Pinned insects are photographed from above while their pin lies level. A hand-turned spindle holds the pin's point and turns the insect about the pin.

Distances run along the spindle from the camera's lens axis:

- The insect, up to 30 mm across, is centred at 0. Pins are 38 mm long and 0.5 mm thick, and enter a soft silicone plug, 5 mm across and 8 mm long, by 6 mm.
- The spindle enters a diffuser tube, 44 mm inside, through a notch 16 mm wide.
- Its bearing is a plain 5 mm bore from 36 to 48 mm.
- Outside the bearing sit, in order, an O-ring of 5 mm bore and 1.5 mm cord, a collar 7 mm thick with a 4.1 mm bore, and a knob with an M4 thread 9 mm deep.
- The O-ring supplies the drag, so its squeeze must not depend on how hard the knob is tightened.
- No end play; dry room; 40 a year.

The drag must come from a fixed gap, so the spindle gets its own shoulder for the collar. It stands at 49.25 mm, 1.25 mm outside the bearing, and squeezes the 1.5 mm cord by 17%. Tightening the knob only clamps the collar on that shoulder.

The O-ring also draws the 8 mm nose against the bearing's inner face at 36 mm, which takes out the end play. The journal is 4.96 mm in the 5 mm bore.

The nose reaches in to 20 mm, just inside the tube, and leaves 5 mm to a 30 mm insect. It has 4 mm each side in the notch. A hole 4.7 mm wide and 8 mm deep grips the 5 mm plug, and leaves a wall of 1.65 mm.

Beyond the shoulder a 4 mm shank passes the collar and gives the knob 8 mm of thread. I turn it from 303 stainless bar, with journal and thread in one chucking so that the knob runs true.

CAD program (build123d, mm):

```python
"""Specimen spindle. Runs along z from the lens axis. The collar is clamped against its shoulder, and squeezes an O-ring on the bearing's outer face."""

import math
from build123d import *

DRILL_POINT = 118
EDGE = 0.5
HEAD_FROM = 36
HEAD_TO = 48
NOSE_D = 8
NOSE_FROM = 20
PLUG_SEAT_D = 4.7
PLUG_L = 8
AXLE_D = 5
AXLE_PLAY = 0.04
DRAG_GAP = 1.25
DISC_T = 7
DISC_SEAT_D = 4
AXLE_THREAD_L = 8
HANG = (Align.CENTER, Align.CENTER, Align.MAX)
DOWN = (0, 0, -1)
RIGHT = (1, 0, 0)
BACK = (0, 1, 0)


def tan(degrees):
    return math.tan(math.radians(degrees))


def facing(at, out, across=None):
    """The place on a face at `at` whose z points out of it."""
    return Location(Plane(at, z_dir=out, x_dir=across or (RIGHT if out[0] == 0 else BACK)))


def half_section(*corners):
    """The half section of a turned piece, from its corners as (radius, z)."""
    with BuildSketch(Plane.XZ, mode=Mode.PRIVATE) as section:
        with BuildLine():
            Polyline(*corners, close=True)
        make_face()
    return section.sketch


def bored(d, depth, lead_in=0):
    """A flat-bottomed hole, with a chamfer at its mouth."""
    Cylinder(d / 2, depth, align=HANG, mode=Mode.SUBTRACT)
    if lead_in:
        Cone(d / 2, d / 2 + lead_in, lead_in, align=HANG, mode=Mode.SUBTRACT)


def drilled(d, depth):
    """A blind hole that ends in the drill's point."""
    bored(d, depth)
    with Locations((0, 0, -depth)):
        Cone(0, d / 2, d / 2 / tan(DRILL_POINT / 2), align=HANG, mode=Mode.SUBTRACT)


DISC_FROM = HEAD_TO + DRAG_GAP

r, end = (AXLE_D - AXLE_PLAY) / 2, DISC_FROM + DISC_T + AXLE_THREAD_L
with BuildPart() as spindle:
    revolve(half_section((0, NOSE_FROM), (NOSE_D / 2 - EDGE, NOSE_FROM), (NOSE_D / 2, NOSE_FROM + EDGE), (NOSE_D / 2, HEAD_FROM), (r, HEAD_FROM), (r, DISC_FROM), (DISC_SEAT_D / 2, DISC_FROM), (DISC_SEAT_D / 2, end - EDGE), (DISC_SEAT_D / 2 - EDGE, end), (0, end)), Axis.Z)
    with Locations(facing((0, 0, NOSE_FROM), DOWN)):
        drilled(PLUG_SEAT_D, PLUG_L)

result = spindle.part
```
